- Four of these stand between the base and the vessel plate of a laboratory tester, 229 mm apart, and carry the guides of its lifting head.
- Datum: the leg's axis and the base's top face.
- A 20 mm lift rod moves up and down on the axis, to 6 mm above the base.
- From above, a guide sleeve with an M30 × 1.5 male thread passes through the plate and reaches 14 mm below its underside; it must pull the plate down on the leg.
- The base has three holes for M5 screws on a 36 mm circle; the screws reach 13.5 mm above it.
- Load: 160 N down, with a 9 N m tilting moment from the head.
- Room: 25 mm from the axis toward the front, where a bath slides past.
- Splashes of water and dilute acid. Yearly need: 2,000.

The rod has to travel inside, so the leg is a tube. A 27 mm bore leaves 3.5 mm around the rod. With a 45 mm outside the wall is 9 mm, and the 36 mm screw circle runs along its middle, leaving 2 mm of metal on each side of an M5 thread. The outside stays 2.5 mm within the room at the front.

Stress is low. At the threaded top, 9 N m on a 45/30 mm ring gives just over 1 MPa, so 6061 aluminium is ample and keeps the frame light. Anodising protects it from splashes that are soon wiped off.

Thick-walled tube is turned to length. The M30 × 1.5 thread is 17 mm long for the sleeve's 14 mm, so the sleeve clamps the plate before it bottoms. Another 5 mm below, bored to 28.5 mm, gives the thread room to run out. The three M5 threads are 15 mm deep.

CAD program (FreeCAD, mm):

```python
"""Leg."""

import math
import FreeCAD as App
import Part
from FreeCAD import Vector

EDGE = 0.5  # lead-in chamfer on shaft ends and bores
POST_L = 229
LEG_D, LEG_BORE, LEG_PCD = 45, 27, 36
LEG_THREAD, FINE_PITCH, LEG_THREAD_L = 30, 1.5, 17
COARSE = {3: 0.5, 4: 0.7, 5: 0.8, 6: 1, 8: 1.25, 10: 1.5}


def at_z(points, z):
    return [Vector(x, y, z) for x, y in points]


def circle_of(count, pcd, start=90):
    turns = [math.radians(start + 360 * k / count) for k in range(count)]
    return [(pcd / 2 * math.cos(a), pcd / 2 * math.sin(a)) for a in turns]


def half_section(*corners):
    """The half section of a round piece from its corners: (diameter, z) or (diameter, z, chamfer)."""
    points, outline = [Vector(c[0] / 2, 0, c[1]) for c in corners], []
    for k, (corner, point) in enumerate(zip(corners, points)):
        if len(corner) > 2:
            neighbours = (points[k - 1], points[(k + 1) % len(points)])
            outline += [point + (n - point).normalize() * corner[2] for n in neighbours]
        else:
            outline.append(point)
    return Part.Face(Part.makePolygon(outline + outline[:1]))


def revolved(section):
    return section.revolve(Vector(0, 0, 0), Vector(0, 0, 1), 360)


def tapped_hole(d, depth):
    """A blind tapped hole that goes up from the origin."""
    pitch = COARSE[d]
    core = round((d - pitch) * 20) / 20
    core_depth = depth + 3 * pitch
    return revolved(half_section((0, 0), (d, 0), (d, depth), (core, depth), (core, core_depth), (0, core_depth + 0.3 * core)))


LEG_CORE = LEG_THREAD - FINE_PITCH

thread_end, run_out = POST_L - LEG_THREAD_L, POST_L - LEG_THREAD_L - 5
leg = revolved(half_section((LEG_BORE, 0), (LEG_D, 0, EDGE), (LEG_D, POST_L, EDGE), (LEG_THREAD, POST_L, EDGE), (LEG_THREAD, thread_end),
                            (LEG_CORE, thread_end), (LEG_CORE, run_out), (LEG_BORE, run_out)))

cutter = tapped_hole(5, 15)
for point in at_z(circle_of(3, LEG_PCD), 0):
    leg = leg.cut(cutter.translated(point))

result = leg
Part.show(result)
```
